Each gripper gets a serial number when it ships, on a label of its own near the jaws.
- Place: a flat, hard anodised side face, along its front edge. The edge has a 0.3 mm chamfer.
- A tapped hole, 2.85 across, lies 3.2 behind the front edge at mid-length and must stay uncovered. The next holes are 46.1 to each side.
- The nameplate begins 11.6 behind the front edge.
- Fingers and fixtures pass close by, so it must hardly stand out from the face.
- It must stick without tools and stand oil and wiping at 5 to 60 °C.
- 1,000 a year.

A film does this with almost no height: self-adhesive metallised polyester, 0.1 mm thick, laser-cut to outline. Polyester stands oil and the temperature range, and the bright surface sets off a dark number.

The strip is 30.6 x 5.3 mm. Laid with its centreline 3.5 mm behind the front edge, it starts at 0.85, 0.55 clear of the chamfer. A 3.5 mm hole leaves the tapped hole open, with 0.325 free all round. It sits 0.3 off the strip's centreline, toward the front edge, because the screw line is at 3.2, and it also locates the strip when it is stuck on. In front of it 0.6 of film remains.

Both sizes allow for laying by hand. With the centreline at 3 the strip would start only 0.05 clear of the chamfer, and a tilt of 0.2° alone would carry one end onto it, where it can be peeled up. A 3 mm hole would leave only 0.075 of play all round. Now a strip laid 0.325 too far forward, with the tapped hole just bare, is still 0.225 clear of the chamfer, and over its half length of 15.3 that allows a tilt of 0.8°.

The model, in build123d:

```python
"""Foil strip.

Origin: the middle of its glued side. Y runs away from the body's front edge, from which GUIDE_Y and FOIL_Y are measured.
"""

from build123d import *

GUIDE_Y = 3.2
FOIL_L, FOIL_W, FOIL_T, FOIL_HOLE_D, FOIL_Y = 30.6, 5.3, 0.1, 3.5, 3.5  # room to lay it by hand, clear of the chamfer

with BuildPart() as foil:
    with BuildSketch():
        Rectangle(FOIL_L, FOIL_W)
        with Locations((0, GUIDE_Y - FOIL_Y)):
            Circle(FOIL_HOLE_D / 2, mode=Mode.SUBTRACT)
    extrude(amount=FOIL_T)

result = foil.part
```
